- Holds one end of a cross rod that joins two uprights of a tray pusher.
- Datum: the rod's axis, which runs across the machine. The rod is 20 mm in diameter and passes through this part.
- Upright: 30 mm square tube, centre line 42 mm in front of the datum. This part is welded to its outer side, and must not stand in front of it.
- A bought shaft support bolts to the outer face with two M6 screws, 24 mm before and behind the datum. Its foot is 60 mm long and 8 mm thick; the screws are 16 mm long.
- If a tray catches on one side, the rod brings a bending moment of 45 N·m.
- 40 needed yearly; wiped daily.

A flat plate can lap the upright's side and reach back to the rod, so nothing needs folding. I cut it from 10 mm plate in 304, thick enough for the 8 mm of M6 thread that the screws use.

It is 98 mm long. The front edge lies flush with the upright, 57 mm ahead of the rod, and the rear edge 41 mm behind it, past the end of the support's foot. The height of 62 mm gives long welds on the upright. The front thread opens flush with the upright's rear side, so the weld there must be left out for 10 mm above and below the screw's centre; two runs of 21 mm remain.

The weakest place is beside the upright, at the front screw. There 45 N·m bends a section 56 mm high and 10 thick, at about 48 MPa.

The rod's hole is 21 mm, because the support locates the rod and the plate should not. Corners are rounded to 8 mm for wiping. The two threads are drilled in a jig after cutting.

CAD program (build123d, mm):

```python
"""Brace plate."""

import math
from collections import namedtuple
from build123d import *

X, Y, Z = (1, 0, 0), (0, 1, 0), (0, 0, 1)
NZ = (0, 0, -1)
SIDES = (-1, 1)  # behind the rod, in front of it
CUT = Mode.SUBTRACT
COARSE = {4: 0.7, 5: 0.8, 6: 1, 8: 1.25, 10: 1.5, 12: 1.75, 16: 2, 24: 3}
Bore = namedtuple("Bore", "at along d depth thread pitch", defaults=(0, None))


def span(size):
    return -size / 2, size / 2


def taps(points, d, t):
    """Tapped holes through a plate that lies on z = 0."""
    return tuple(Bore((x, y, t), NZ, d, t, t) for x, y in points)


SLIM = 30
PLATE = 10
BRACE_X = -42
BRACE_L = 98
BRACE_H = 62
BRACE_D = 20
BRACE_BOLTS = 48
BRACE_HOLES = taps([(s * BRACE_BOLTS / 2, 0) for s in SIDES], 6, PLATE)


def at(origin, z=Z, x=None):
    """The place whose z and x point along the given directions."""
    return Plane(origin, x_dir=x or (Y if z[0] else X), z_dir=z).location


def rod(start, along, d, length, mode=Mode.ADD):
    with Locations(at(start, along)):
        Cylinder(d / 2, length, align=(Align.CENTER, Align.CENTER, Align.MIN), mode=mode)


def slab(xs, ys, t, r=3, holes=(), plane=Plane.XY, mode=Mode.ADD):
    """A rectangle with round corners and holes (x, y, d), t thick."""
    with BuildSketch(plane) as outline:
        with Locations((sum(xs) / 2, sum(ys) / 2)):
            RectangleRounded(xs[1] - xs[0], ys[1] - ys[0], r)
        for x, y, d in holes:
            with Locations((x, y)):
                Circle(d / 2, mode=CUT)
    extrude(outline.sketch, t, mode=mode)


def core(hole):
    """The drill for a hole."""
    return round(hole.d - (hole.pitch or COARSE[hole.d]) + 0.001, 1) if hole.thread else hole.d


def drill(holes):
    for hole in holes:
        rod(hole.at, hole.along, hole.d, hole.thread or hole.depth, CUT)
        if 0 < hole.thread < hole.depth:
            r = core(hole) / 2
            rod(hole.at, hole.along, 2 * r, hole.depth, CUT)
            with Locations(at(hole.at, hole.along) * Pos(0, 0, hole.depth)):
                Cone(r, 0, r / math.tan(math.radians(59)), align=(Align.CENTER, Align.CENTER, Align.MIN), mode=CUT)


front = SLIM / 2 - BRACE_X
with BuildPart() as part:
    slab((front - BRACE_L, front), span(BRACE_H), PLATE, 8, [(0, 0, BRACE_D + 1)])
    drill(BRACE_HOLES)

result = part.part
```
